- What it does: gloved fingers turn it a quarter turn to latch an incubator's inner glass door.
- Datum: the outer face of the steel tongue that it drives, and the turning axis.
- Tongue: a disc 40 mm across, 2 mm thick, with two 2.5 mm holes, 13 mm either side of the axis; reachable from behind through 5 mm holes in the latch's plate, but only until that plate is glued to the glass.
- On the axis a stud with a washer, 12 mm across, and a clip rises 3.1 mm above the tongue.
- An outer door closes over it: its recess is 58 mm across at the floor, which lies 20.4 mm above the tongue.
- Torque: 0.6 N m as a rule, 1 N m at most.
- Surroundings: dry heat of 180 °C for 30 minutes at a time, 70 % ethanol.
- 1,500 are needed each year.

Repeated 180 °C rules out the common moulding plastics; PPS with 40 % glass keeps its shape there and resists ethanol.

A grip bar 38 mm long and 13 wide stands on a disc 44 mm across, which hides the tongue's round end. Between its rounded corners the bar's sides are flat for 27 mm, so at 1 N m the fingers press with at least 1,000/27 = 37 N. The total height of 18 mm leaves 2.4 mm to the recess.

The knob is hollow from below with 2 mm walls and 3° of draft, so it cools evenly and leaves the mould freely. Under the disc the hollow is 5 mm deep, which clears stud and clip.

Two bosses, 4.6 mm across, stand over the tongue's holes. Their cores narrow from 1.9 to 1.6 mm for 2.2 mm tapping screws from behind. Being 26 mm apart, the screws take 1,000/26 = 38 N each in shear.

The model, in build123d:

```python
"""Knob."""

from build123d import *

KNOB_PINS = 13


def level(part, z):
    """The edges that lie flat at this height."""
    return part.edges().filter_by(lambda edge: all(abs((edge @ u).Z - z) < 0.001 for u in (0, 0.5, 1)))


def turned(*steps):
    """A round piece along z from its outline [(diameter, z), ...]."""
    with BuildPart() as piece:
        with BuildSketch(Plane.XZ):
            Polygon(*[(d / 2, z) for d, z in steps], align=None)
        revolve(axis=Axis.Z)
    return piece.part


def knob_pins(z):
    return [Pos(0, v, z) for v in (-KNOB_PINS, KNOB_PINS)]


with BuildPart() as knob:
    for inset, mode in ((0, Mode.ADD), (2, Mode.SUBTRACT)):
        with BuildPart(mode=mode) as form:
            with BuildSketch():
                Circle(22 - inset)
            extrude(amount=7 - inset, taper=3)
            with BuildSketch():
                RectangleRounded(13 - 2 * inset, 38 - 2 * inset, 5.5 - inset)
            extrude(amount=18 - inset, taper=3)
            fillet(level(form, 18 - inset), 3 - inset)
            fillet(level(form, 7 - inset), 1.2)
    with BuildSketch():
        with Locations(*knob_pins(0)):
            Circle(2.3)
    extrude(amount=17, taper=-0.5)
    with Locations(*knob_pins(0)):
        add(turned((0, 0), (1.9, 0), (1.6, 15), (0, 15)), mode=Mode.SUBTRACT)

result = knob.part
```
